Behind a robot's connector panel, a cable bundle needs a fixed point before it rises into a turning joint. The piece is carried by the panel, a 4 mm steel sheet, and goes in and out with it through a window 176 mm wide and 116 mm high.

From the centre of the panel's inner face:
- The bundle's clamp has an M8 stud 10 mm long and holds the bundle 40 mm from its seat. The bundle runs straight inward there, 160 mm in, 22 mm up and 8 mm to the side.
- Two socket flanges lie on the panel: 84 x 54 mm centred 29 mm up, and 144 x 54 mm centred 27 mm down.
- Someone may pull the bundle sideways with 300 N.
- Dry, 400 a year.

The clamp's seat must lie 48 mm to the side, which is just outside the upper socket's flange at 42 mm. A flat bar standing on edge there needs no bend. It is 36 mm high and centred 22 mm up, so its lower edge clears the lower flange by 4 mm.

It is laser cut from S235 plate, 175 mm long, and welded to the panel, since both are mild steel. The pull bends it the weak way: 300 N x 160 mm / (36 x 10² / 6) = 80 MPa. In 6 mm plate that would be 222 MPa, next to yield.

The 10 mm also gives the M8 stud its full thread, 15 mm from the tip. The two free corners are rounded to 12 mm, so they don't cut a cable when the harness is drawn through.

CAD program (build123d, mm):

```python
"""Clamp arm, drawn lying flat: X runs inward from the panel, Y up, and Z toward the bundle.

The origin lies 87.5 in, 22 up and 58 to the side from the centre of the panel's inner face.
"""

import math
from typing import NamedTuple
from build123d import *

STOCK = 3                       # on cast faces that are machined
LEAD_IN = 0.8                   # chamfer on bores and spigots
PITCH = {3: 0.5, 4: 0.7, 5: 0.8, 6: 1, 8: 1.25, 10: 1.5, 12: 1.75, 16: 2, 20: 2.5, 24: 3}
CUT = Mode.SUBTRACT


def both_sides(half):
    """The points of an outline that is symmetric about X, from those on one side."""
    return [*half, *[(x, -y, *r) for x, y, *r in half[::-1]]]


def outline(points, plane=Plane.XY):
    """A polygon; a third number rounds that corner."""
    with BuildSketch(plane) as sketch:
        Polygon(*[p[:2] for p in points], align=None)
        for p in points:
            if len(p) > 2 and p[2]:
                fillet(sketch.vertices().sort_by_distance((*p[:2], 0))[0], p[2])
    return sketch.sketch


def disc(d, plane=Plane.XY, spots=((0, 0),)):
    with BuildSketch(plane) as sketch:
        with Locations(*spots):
            Circle(d / 2)
    return sketch.sketch


def oblong(w, h, r, plane=Plane.XY):
    with BuildSketch(plane) as sketch:
        if r >= min(w, h) / 2:
            SlotOverall(w, h)
        elif r:
            RectangleRounded(w, h, r)
        else:
            Rectangle(w, h)
    return sketch.sketch


def spin(profile, plane=Plane.XY, mode=Mode.ADD):
    """Revolves (radius, height) points about the plane's normal."""
    revolve(outline(profile, Plane(plane.origin, plane.x_dir, -plane.y_dir)), Axis(plane.origin, plane.z_dir), mode=mode)


class Flat(NamedTuple):
    """An open face, w by h, that is milled down to its plane."""
    name: str
    face: Plane
    w: float
    h: float
    stock: float = STOCK + 3


class Seat(NamedTuple):
    """A round recess or bore. cored: what is open already; island: what is left standing; above: metal over the face."""
    name: str
    face: Plane
    d: float
    depth: float
    cored: float = 0
    chamfer: float = LEAD_IN
    island: float = 0
    above: float = 0


class Pocket(NamedTuple):
    """An oblong recess, window or keyseat with corners of radius r."""
    name: str
    face: Plane
    w: float
    h: float
    r: float
    depth: float
    above: float = 0


class Groove(NamedTuple):
    """A circlip's groove in a bore. The face is its flank toward the mouth."""
    name: str
    face: Plane
    bore: float
    d: float
    width: float


class Holes(NamedTuple):
    """kind: drilled, reamed or tapped. sink: a counterbore's diameter and depth."""
    name: str
    face: Plane
    spots: list
    d: float
    depth: float
    kind: str = "drilled"
    through: bool = False
    sink: tuple = ()
    above: float = 0
    fine: float = 0
    point: float = 140

    @property
    def pitch(self):
        return self.fine or PITCH[self.d]

    @property
    def drill(self):
        return {"tapped": lambda: round(self.d - self.pitch + 0.01, 1), "reamed": lambda: round(self.d - 0.3, 1), "drilled": lambda: self.d}[self.kind]()

    @property
    def drill_depth(self):
        return self.depth + (0 if self.through or self.kind == "drilled" else 0.5 if self.kind == "reamed" else math.ceil(2.5 * self.pitch))

    @property
    def threads(self):
        ends = [[list(self.face.from_local_coords((*s, z))) for z in (0, -self.depth)] for s in self.spots]
        return [{"male": False, "d": self.d, "pitch": self.pitch, "from": a, "to": b} for a, b in ends]


def cutters(cut):
    """The room that a machined feature takes out."""
    with BuildPart() as tool:
        if isinstance(cut, Flat):
            extrude(oblong(cut.w, cut.h, 0), cut.stock)
        elif isinstance(cut, Pocket):
            extrude(oblong(cut.w, cut.h, cut.r, Plane.XY.offset(cut.above)), -cut.depth - cut.above)
        elif isinstance(cut, Groove):
            extrude(disc(cut.d), -cut.width)
        elif isinstance(cut, Seat):
            r, c, inner = cut.d / 2, cut.chamfer, cut.island / 2
            mouth = [(r, -c), (r + c, 0), (inner, 0)] if c else [(r, cut.above), (inner, cut.above)]
            spin([(inner, -cut.depth), (r, -cut.depth), *mouth])
        else:
            r, core, deep = cut.d / 2, cut.drill / 2, cut.drill_depth
            mouth = [(cut.sink[0] / 2, cut.above), (cut.sink[0] / 2, -cut.sink[1]), (r, -cut.sink[1])] if cut.sink else [(r, cut.above)]
            step = [(core, -cut.depth), (core, -deep)] if deep > cut.depth else []
            spin([(0, cut.above), *mouth, (r, -cut.depth), *step, (0, -deep - (0 if cut.through else core / math.tan(math.radians(cut.point / 2))))])
    return [tool.part.moved(cut.face.location * Pos(*s)) for s in getattr(cut, "spots", [(0, 0)])]


def machine(*cuts):
    """Open faces first, then seats and holes."""
    for batch in [[cut] for cut in cuts if isinstance(cut, Flat)] + [[cut for cut in cuts if not isinstance(cut, Flat)]]:
        add([tool for cut in batch for tool in cutters(cut)], mode=CUT, clean=False)


CLAMP_ARM_L, CLAMP_ARM_W, CLAMP_ARM_T = 175, 36, 10  # it reaches from the panel into the base
BASE_CLAMP = Holes("clamp thread", Plane.XY.offset(CLAMP_ARM_T), [(CLAMP_ARM_L / 2 - 15, 0)], 8, CLAMP_ARM_T, "tapped", True)


def clamp_arm_blank():
    return outline(both_sides([(-CLAMP_ARM_L / 2, CLAMP_ARM_W / 2), (CLAMP_ARM_L / 2, CLAMP_ARM_W / 2, 12)]))


with BuildPart() as arm:
    extrude(clamp_arm_blank(), CLAMP_ARM_T)
    machine(BASE_CLAMP)

result = arm.part
```
